The fixed end of a 40 mm air cylinder pivots on this pin, which stands out from a cast aluminium column.

Measured from the machined face of the column's boss:
- Boss hole 11.97 in diameter, 24 deep, for a permanent fit.
- Cylinder eye 27 wide, bore 12.03, its middle 16 out. A 2.5 mm washer lies on each side of it.
- The cylinder pulls and pushes square to the pin with up to 870 N and rocks up to 23° to either side, several times a minute.
- It must be possible to take the cylinder off while the pin stays in place.
- Up to 40 mm of length is free outside the boss.

Yearly need: 600.

The eye rocks directly on the pin, so the surface must be hard and smooth. Hardened and ground 12 mm shafting already has both, and only needs sawing, facing, chamfering and one groove.

The load acts 16 mm from the boss: 870 N x 16 mm = 13.9 N m, or 82 MPa in a 12 mm round. A plain pin is strong enough, with no shoulder or head.

It is 60 mm long. 24 mm sit in the boss, where a diameter of 11.99 gives 0.02 mm of press. The other 36 mm carry washer, eye, washer and a circlip. The circlip's groove is 11.5 in diameter and 1.1 wide, and starts 32.3 mm from the boss. Eye and washers fill 32 mm. The 1 mm clip rests against the groove's outer side, 33.4 mm from the boss, so 0.4 mm of play is left and the cylinder turns freely. Taking off the clip frees it.

The part in CadQuery (millimetres):

```python
"""Tail pin."""

import cadquery as cq

LEAD = 0.5  # lead-in chamfer
TAIL_D, TAIL_X = 12, (58, 118)  # the swing cylinder's pin is pressed through a boss that goes on inside the column
TAIL_GROOVE, TAIL_GROOVE_X = (11.5, 1.1), 114.3  # DIN 471


def make_tail_pin():
    """Along z, with the boss's machined face at z = 82 and the free end toward +z; a circlip keeps the air cylinder on it."""
    pin = (
        cq.Workplane("XY", origin=(0, 0, TAIL_X[0]))
        .circle((TAIL_D - 0.01) / 2)
        .extrude(TAIL_X[1] - TAIL_X[0])
        .faces("<Z or >Z")
        .edges()
        .chamfer(LEAD)
    )
    groove = (
        cq.Workplane("XY", origin=(0, 0, TAIL_GROOVE_X))
        .circle(TAIL_D)
        .circle(TAIL_GROOVE[0] / 2)
        .extrude(TAIL_GROOVE[1])
    )
    return pin.cut(groove)


result = make_tail_pin()
```
